- Holds a tool hose to one side of a robot's tool flange, so that it does not wrap round the wrist.
- Datum: the flange's axis, with x out through the socket's middle and y square to it, roughly parallel to the flange's face.
- Socket: a slit clamp for 30 mm round stock, open from x = 116 to 162 mm at y = 0.
- Hose: passes roughly parallel to the flange's axis at x = 177, y = 385 mm. Its bought holder sits on a split clamp, also for 30 mm round stock and 44 mm long along y. The clamp's bore lies 95 mm further out in x than the hose.
- Load: hose weight and jerks, 150 N in any direction at the holder.
- It turns with the flange, so it should be light.
- One per robot, 400 robots a year.

Both clamps take 30 mm round stock, one along x and the other along y at x = 177 + 95 = 272 mm. A single tube with one square bend joins them, with no weld.

The worst pull is along x at the holder: 150 N × 385 mm = 57,750 N mm. A 30 × 2.5 mm tube has a section modulus of 1,372 mm³, so the stress is 42 MPa. Aluminium carries that at a third of steel's weight.

The bend radius is 90 mm, three diameters, which stretches the outer skin by 15 / 90 = 17%. Fully hardened T6 tube would crack, so I use 6061 in the softer T4 temper.

The first leg starts at x = 116 mm and fills the socket's 46 mm. It stays straight to 182 mm, so the bend begins clear of the clamp. The second leg runs to y = 445 mm, 38 mm past the holder's clamp, so the hose can be moved outward to suit a tool.

The model, in CadQuery:

```python
"""Hose boom."""

import cadquery as cq

BOOM_D = 30
BOOM_WALL = 2.5
BOOM_START = 116
BOOM_OUT = 272
BOOM_REACH = 445
BOOM_BEND = 90

path = (
    cq.Workplane("XY")
    .moveTo(BOOM_START, 0)
    .lineTo(BOOM_OUT - BOOM_BEND, 0)
    .radiusArc((BOOM_OUT, BOOM_BEND), -BOOM_BEND)
    .lineTo(BOOM_OUT, BOOM_REACH)
)

boom = (
    cq.Workplane("YZ", origin=(BOOM_START, 0, 0))
    .circle(BOOM_D / 2)
    .circle(BOOM_D / 2 - BOOM_WALL)
    .sweep(path)
)

result = boom
```
